Please design the front half of an impact wrench's pistol handle. Sizes are behind the motor housing's front face and below the tool's axis.

- The rear half meets it on a plane through (20.6, 38), running 10° rearward going down. Its 1.2 mm lips stand 1.5 mm forward, 1.8 mm under the skin.
- Its three screw bosses, with 6 mm spigots 2.2 mm long, are 112.5 below on centre, and 156 below, 9.5 to each side.
- The switch, 23 wide and 34 tall, has its front at (9, 77). Its trigger, 18 x 50, rocks 8° each way.
- Switch terminals reach up to 57 below; bare metal castings lie above.
- Above sits a round case, 84.4 across, with an 8 mm wide lug underneath, which reaches 45 below.
- The cord guard's axis is 42.5 behind: neck 17, collar 20.8 x 3, top 170.3 below. The cord in it is 8 thick.
- A soft pad covers the lower front.

It takes hand grip and workshop knocks. 60,000 a year.

The cover must hold the switch, keep fingers from the mains and close against the rear half without a step. I mould it in PA6-GF30: insulating, tough, and able to carry all these details in one shot. The handle wall is 3.2 mm, with a 1 mm recess for the soft pad.

Along the seam a rebate 1.7 mm deep takes the lips and leaves 1.65 mm of skin outside them, so the halves cannot slide sideways. Three 12 mm bosses have 6.3 mm sockets for the spigots and 8 mm wells, which seat the screw heads 6 mm from the seam.

The trigger window is 19 x 51.6 mm at its inner end, 0.5 mm clear on each side. Two ribs end 0.1 mm from the switch and stop it moving forward. At the switch's lower front corners the handle is only about 21 mm wide inside, so a pocket is cut into its walls there. It is 35 mm tall, 0.5 mm clear above and below: in a pocket of just the switch's own 34 mm, a switch that sits slightly low would catch as the cover goes on. A 1.6 mm roof, 46.7 mm below the axis, separates the terminals from the bare castings. A notched rib shuts the guard's collar in the foot.

The model, in CadQuery:

```python
"""Handle cover."""

import math
import cadquery as cq

DRAFT = 0.6
WALL = 2.8
RELIEF = 0.6
BEVEL = 1.1
CAP_X = 109
KEEL_Z, KEEL = -27, [(-34, 15.5), (-27, 22.7), (-3, 23.2), (20, 25.5), (CAP_X, 24.3), (119, 24), (126.5, 20), (127, 10)]
HANDLE_WALL = 3.2
GRIP_SEAT = 1
LEAN = 10
SEAM_TOP = (20.6, -38)
HANDLE_BACK = [(61, 19.5, -33), (60, 19.4, -44), (56.5, 19.2, -51), (52, 19, -56.5), (50.5, 18.9, -63), (52.5, 18.7, -72), (55.9, 18.5, -84), (58.4, 18.4, -97), (60.1, 18.3, -111), (61.2, 18.2, -126),
               (61.7, 18.3, -141), (61.8, 19, -153), (60.8, 19.6, -163), (57.3, 18.5, -174), (54.5, 17, -182)]
HANDLE_FRONT = [(-5, 19.5, -33), (-3.2, 19.1, -53), (-0.8, 18.7, -76), (0.9, 18.4, -96), (1.2, 18.3, -104), (6, 18.3, -109), (13.3, 18.3, -113), (16, 18.3, -119), (16, 18.2, -129), (17.7, 18.3, -138),
                (20.8, 18.6, -147), (22.7, 19, -154), (20.5, 19.4, -159), (16, 19.6, -163), (12.3, 19.4, -168), (11.6, 18.5, -175), (11.8, 17, -182)]
SOLE = [(-40, -20), (80, -20), (80, -174.2), (29.7, -178.6), (26.7, -178.6), (-40, -158.5)]
FLOOR = [(-40, -20), (80, -20), (80, -173.3), (44.5, -173.9), (21.5, -173.5), (-40, -155)]
FRONT_GRIP = [(0, -110), (21.7, -92.8, 3), (28, -96.7, 3), (34.6, -136.6, 3), (29.4, -143.9, 2), (38, -151), (39.2, -157.5), (5, -169), (0, -169)]
FINGER_PAD = [(10, -131), (27.4, -121.8, 2), (30, -135.9, 3), (15, -152)]
THUMB_REST = [(20, -49, 1), (7.5, -49, 2), (22.6, -83.5, 4), (26.4, -85.3, 0.5)]
FOOT_LINE = [(19, -173), (42.7, -166.5)]
TOE_LINE, BEZEL_LINE, BROW_LINE = [(21.5, -169), (39, -162.7)], [(2.4, -52), (3.3, -58.7, 20), (5.9, -96.4, 15), (5.3, -100.5)], [(-25, -46), (-3, -46)]
HANDLE_SCREWS = [(0, -112.5), (-9.5, -156), (9.5, -156)]
PIVOT = (4, -77)
ROCKER_W = 18
SWITCH, SWITCH_X = (22, 23, 34), PIVOT[0] + 5
SHELF_X, ROOF_Z, LIP = 18, -46.7, (3, 1.8, 1.5)  # LIP: its two faces under the handle's skin, and its length
CORD_X = 42.5
CORD_D = 8
COLLAR_Z = -170.3


def path(plane, corners, close=False):
    """A line through corners (x, y), rounded where a corner has a radius."""
    bends = []
    for k, (x, y, *radius) in enumerate(corners):
        corner = cq.Vector(x, y, 0)
        bend = [corner]
        if radius:
            r = radius[0]
            ends = (corners[k - 1], corners[(k + 1) % len(corners)])
            a, b = [(cq.Vector(c[0], c[1], 0) - corner).normalized() for c in ends]
            half = a.getAngle(b) / 2
            run = r / math.tan(half)
            bend = [corner + a * run, corner + (a + b).normalized() * (r / math.sin(half) - r), corner + b * run]
        bends.append([(p.x, p.y) for p in bend])
    line = plane.moveTo(*bends[0][-1])
    for bend in bends[1:] + (bends[:1] if close else []):
        line = line.lineTo(*bend[0])
        if len(bend) > 1:
            line = line.threePointArc(bend[1], bend[2])
    return line.wire()


def shape(corners):
    return path(cq.Workplane("XY"), corners, close=True).val()


def stripe(corners):
    if len(corners) == 2:
        (x0, y0), (x1, y1) = corners
        corners = [(x0, y0), ((x0 + x1) / 2, (y0 + y1) / 2), (x1, y1)]
    return path(cq.Workplane("XY"), corners).val().offset2D(0.2)[0]


def pin(d, tip, root, y=0, z=0):
    """A boss or core pin along X, d across at its tip."""
    length = abs(root - tip)
    cone = cq.Solid.makeCone(d / 2, d / 2 + length * math.tan(math.radians(DRAFT)), length, cq.Vector(tip, y, z), cq.Vector(math.copysign(1, root - tip), 0, 0))
    return cq.Workplane(obj=cone)


def rib(width, height, tip, root, y=0, z=0):
    """A rib or pocket along X, width by height at its tip."""
    grow = 2 * abs(root - tip) * math.tan(math.radians(DRAFT))
    return (
        cq.Workplane("YZ", origin=(tip, y, z))
        .rect(width, height)
        .workplane(offset=root - tip)
        .rect(width + grow, height + grow)
        .loft(ruled=True)
    )


def across(corners):
    """A side outline (x, z) carried through the whole tool."""
    return path(cq.Workplane("XZ", origin=(0, 60, 0)), corners, close=True).extrude(120)


def ridged(corners):
    """A side outline (x, z) carried to both sides, with draft from the middle."""
    return cq.Workplane("XZ").polyline(corners).close().extrude(45, taper=1).mirror("XZ", union=True)


def keel(inset):
    """A barrel about X, inset from its outline (x, r), whose last four points are the poles of its rounded end."""
    points = [cq.Vector(x, r, 0) for x, r in [(KEEL[0][0], 0), *KEEL, (KEEL[-1][0], 0)]]
    inward = [(b - a).normalized().cross(cq.Vector(0, 0, 1)) for a, b in zip(points, points[1:])]
    points = [p + (a + b) * (inset / (1 + a.dot(b))) for p, a, b in zip(points[1:], inward, inward[1:])]
    points = [(p.x, p.y) for p in points]
    return (
        cq.Workplane("XZ", origin=(0, 0, KEEL_Z))
        .polyline([(points[-1][0], 0), (points[0][0], 0), *points[:-3]])
        .bezier(points[-4:])
        .close()
        .revolve(360, (0, 0, 0), (1, 0, 0))
    )


def stations(outline):
    """Places along each edge of a closed outline, in order, each with the direction out of the outline."""
    runs = []
    for edge in outline:
        count = 3 + int(edge.Length() / 8)
        steps = [k / (count - 1) for k in range(count)]
        runs.append([(edge.positionAt(t), edge.tangentAt(t).cross(cq.Vector(0, 0, 1))) for t in steps])
    for k, run in enumerate(runs):
        ends = (runs[k - 1][0][0], runs[k - 1][-1][0])
        if min((run[0][0] - e).Length for e in ends) > min((run[-1][0] - e).Length for e in ends):
            runs[k] = [(p, out * -1) for p, out in reversed(run)]
    points = [p for run in runs for p, _ in run]
    area = sum(a.cross(b).z for a, b in zip(points, points[1:] + points[:1]))
    return [[(p, out * math.copysign(1, area)) for p, out in run] for run in runs]


def side_height(body, x, z):
    """The y of a body's side over a point (x, z)."""
    line = cq.Edge.makeLine(cq.Vector(x, 1, z), cq.Vector(x, 60, z))
    return max(v.Y for v in line.intersect(body.val()).Vertices())


def recess(outlines, outer, floor):
    """Side outlines (x, z) sunk into both sides of a body, with a bevel from its outer surface down to the floor."""
    def rim(runs, grow, height):
        rows = []
        for run in runs:
            spots = [p + out * grow for p, out in run]
            rows.append([cq.Vector(p.x, height(p.x, p.y), p.y) for p in spots])
        for before, row in zip(rows[-1:] + rows, rows):
            row[0] = before[-1]
        return cq.Wire.assembleEdges([cq.Edge.makeSpline(row, parameters=list(range(len(row)))) for row in rows])

    cutters = cq.Workplane()
    for outline in outlines:
        runs = stations(outline)
        rims = [
            rim(runs, BEVEL, lambda x, z: 50),
            rim(runs, BEVEL, lambda x, z: side_height(outer, x, z) + 0.2),
            rim(runs, 0, lambda x, z: side_height(floor, x, z) - 0.2),
            rim(runs, 0, lambda x, z: 1),
        ]
        cutter = cq.Workplane(obj=cq.Solid.makeLoft(rims, True)).cut(floor)
        cutters.add(cutter).add(cutter.mirror("XZ"))
    return cutters


def seam(z):
    return SEAM_TOP[0] + (SEAM_TOP[1] - z) * math.tan(math.radians(LEAN))


def seam_lips(inner, outer, length, past=0):
    """Two strips that run down the seam and stand forward of it."""
    rows = [(half, z + past * (k == 0) - past * (z < -160)) for k, (_, half, z) in enumerate(HANDLE_BACK[3:-2])]
    outline = [cq.Vector(seam(z) + 0.5, half - inset, z) for inset, run in ((inner, rows), (outer, rows[::-1])) for half, z in run]
    face = cq.Face.makeFromWires(cq.Wire.makePolygon(outline, close=True))
    strip = cq.Workplane(obj=cq.Solid.extrudeLinear(face, cq.Vector(-length - 0.5, 0, 0)))
    return strip.add(strip.mirror("XZ"))


def handle(inset):
    """The front of the handle, lofted through D sections that reach a little past the seam."""
    outline, sections = cq.Edge.makeSpline([cq.Vector(*p) for p in HANDLE_FRONT]), []
    for k in range(41):
        at, way = outline.positionAt(k / 40), outline.tangentAt(k / 40)
        at = at - cq.Vector(way.z, 0, -way.x).normalized() * inset
        root, half = seam(at.z) + 1.5 + inset / 4, at.y - inset
        crest = root + (at.x - root) * 16 / 15
        poles = [(root, half), (crest, half - 0.04 * abs(crest - root)), (crest, 0.7 * half)]
        poles = [cq.Vector(x, y, at.z) for x, y in poles] + [cq.Vector(x, -y, at.z) for x, y in reversed(poles)]
        sections.append(cq.Wire.assembleEdges([cq.Edge.makeBezier(poles), cq.Edge.makeLine(poles[-1], poles[0])]))
    return cq.Workplane(obj=cq.Solid.makeLoft(sections))


def collar_rib():
    """The rib over the cord guard's collar, with its notch for the cord."""
    x = seam(COLLAR_Z)
    return rib(50, 2, x + 2, x - 40, 0, COLLAR_Z + 1.1).cut(rib(9, 9, CORD_X - 4.5, x + 5, 0, COLLAR_Z))


def cover_outside(skin, seat):
    details = [stripe(FOOT_LINE), shape(THUMB_REST), stripe(TOE_LINE), stripe(BEZEL_LINE)]
    body = skin.intersect(ridged(SOLE)).cut(recess(details, skin, seat))
    barrel = keel(0)
    barrel = barrel.cut(recess([stripe(BROW_LINE)], barrel, keel(RELIEF)))
    # All that lies on the handle cover's side of the seam
    cover_zone = across([(-80, SEAM_TOP[1] + 1.2), SEAM_TOP, (seam(-220), -220), (-80, -220)])
    return body.union(barrel).intersect(cover_zone)


def cover_room():
    room = handle(HANDLE_WALL).intersect(across(FLOOR)).union(keel(WALL))
    cord_way = rib(CORD_D + 1.5, 20, CORD_X - CORD_D / 2 - 1, 55, 0, HANDLE_SCREWS[1][1])
    bosses = cq.Workplane()
    for y, z in HANDLE_SCREWS:
        bosses.add(pin(12, 50, 0, y, z).cut(cord_way))
    room = room.cut(bosses)
    room = room.cut(rib(50, 1.6, SHELF_X, -30, 0, ROOF_Z))  # roof between the switch's terminals and the bare castings
    ribs = cq.Workplane()
    for side in (-1, 1):
        ribs.add(rib(50, 2, SWITCH_X + 3, -10, 0, PIVOT[1] + side * 11))
    return room.cut(ribs).cut(collar_rib())


def make_handle_cover():
    skin, seat = handle(0), handle(GRIP_SEAT)
    cover = cover_outside(skin, seat).cut(cover_room())
    cover = cover.cut(seam_lips(LIP[0] + 0.8, LIP[1] - 0.15, LIP[2] + 0.2, past=0.3))

    # The cover's saddle under the hammer case, and the notch for the case's lug
    cover = cover.cut(pin(84.8, -40, 30).add(rib(8.4, 10, -40, -20, 0, -40.2)))

    # Trigger window, switch and screw wells
    openings = rib(ROCKER_W + 1, 51.6, SWITCH_X, -41, 0, PIVOT[1] - 0.4)
    openings.add(rib(SWITCH[1] + 0.3, SWITCH[2] + 1, SWITCH_X - 0.1, 20, 0, PIVOT[1]))  # clears a switch that sits slightly low
    for y, z in HANDLE_SCREWS:
        openings.add(pin(8, seam(z) - 6, -41, y, z))
    cover = cover.cut(openings)

    # Screw holes
    holes = cq.Workplane()
    for y, z in HANDLE_SCREWS:
        for d, depth in ((4.3, 7), (6.3, 2.4)):
            holes.add(pin(d, seam(z) - depth, 60, y, z))
    cover = cover.cut(holes)

    # Cord guard
    guard_hole = cq.Workplane("XY", origin=(CORD_X, 0, COLLAR_Z - 23)).circle(8.6).extrude(20)
    cover = cover.cut(guard_hole.add(rib(17.3, 10, CORD_X, 50, 0, COLLAR_Z - 8)))

    # Seat of the soft grip
    grip_zone = across(FRONT_GRIP).cut(across(FINGER_PAD))
    return cover.cut(grip_zone.cut(seat))


result = make_handle_cover()
```
